Job: carry torque from the last gear of a small toy drive out through the ball's pole to a nylon hub.

All positions run outward along the axis from the ball's centre:
- inner bush, 2.5 mm bore, from 1.4 to 4.4 mm; it must not creep out of its seat
- nylon gear, from 8.0 to 11.9 mm, slid on from the outer end
- pole bush, 2.5 mm bore, from 21.7 to 24.7 mm, fitted over the shaft after the gear
- hub, from 24.9 to 29.3 mm, pressed on last with about 150 N while a 2 mm anvil holds the shaft's inner end through the plate

A neighbouring wheel's teeth pass 2.16 mm from the axis, between 5.0 and 7.4 mm. Gear and hub will be bored to suit your shaft. The motor stalls at 29 mN m. A pull on the toy puts 25 N sideways on the hub at 27.75 mm. Damp hands and cat saliva reach the outer end. We make 200,000 a year.

At 200,000 a year a small stepped shaft is worth heading rather than turning, and saliva calls for stainless steel, grade 304.

The shank is 2.44 mm, which leaves 0.06 mm in the bushes. The side pull bends it with 25 x 4.55 = 114 N mm at the middle of the pole bush, or 80 MPa.

A 3.6 mm collar from 4.7 to 8.0 mm does two jobs: the gear is pressed up against it, and its other face keeps the inner bush in its seat. It clears the passing teeth by 0.36 mm. The collar takes about 7 mm of wire, nearly three diameters, so it is gathered in one blow and squared in a second.

The outer tip drops to 2.2 mm, so that its knurl still passes the pole bush. A short cone behind it stops the hub at the right depth. A second knurl grips the gear. The inner end is flat for the anvil.

The part in OpenSCAD (millimetres):

```openscad
// Output shaft. Knurled under the output gear and under the hub. The origin is the ball's centre, and outward is -z.

$fn = 96;

PLAY = 0.2;  // between moulded pieces that run
LEAD_IN = 0.3;
BUSH_BORE = 2.5;
POLE_OUTER_Z = 24.7;  // the poles' bushes go in from outside, close under the hubs that trap them
FIRST_Z = [-2.4, -4.4, -7.6];  // wheel face, step, pinion end
OUTPUT_Z = [-8, -11.2, -11.9];  // wheel face, other face, hub end
BORE_FLOOR_Z = -0.2;  // of the blind bores in the plate for the gears' pins; the shaft's own bore goes right through
SHAFT_D = BUSH_BORE - 0.06;
COLLAR_D = 3.6;
COLLAR_Z = FIRST_Z[1] - 0.3;  // the shaft's collar keeps the plate's bush in its seat
TIP_D = 2.2;  // knurls stand 0.1 over their shank and bite that deep into nylon; on the tips they still pass the bushes. They are drawn smooth
SHAFT_Z = [BORE_FLOOR_Z - 2 * PLAY, -29.2];
HUB_Z = [23.7, POLE_OUTER_Z + PLAY, 26.2, 29.3];  // collar's edge, its floor, shoulder, end

// From the end of the shaft inward: the knurled tip, and the cone that the hub is pressed up to.
function hub_tip() =
    let (r = TIP_D / 2, end = SHAFT_Z[1], floor_z = -HUB_Z[1])
    [
        [0, end],
        [r - LEAD_IN, end],
        [r, end + LEAD_IN],
        [r, floor_z - LEAD_IN],
        [SHAFT_D / 2, floor_z - 0.05]
    ];

module shaft_profile() {
    r = SHAFT_D / 2;
    big = COLLAR_D / 2;
    inner = SHAFT_Z[0];
    seat = OUTPUT_Z[0];
    collar = [
        [r, seat],
        [big - 0.2, seat],
        [big, seat + 0.2],
        [big, COLLAR_Z - 0.2],
        [big - 0.2, COLLAR_Z],
        [r, COLLAR_Z]
    ];
    polygon(concat(
        hub_tip(),
        collar,
        [[r, inner - LEAD_IN], [r - LEAD_IN, inner], [0, inner]]
    ));
}

rotate_extrude()
    shaft_profile();
```
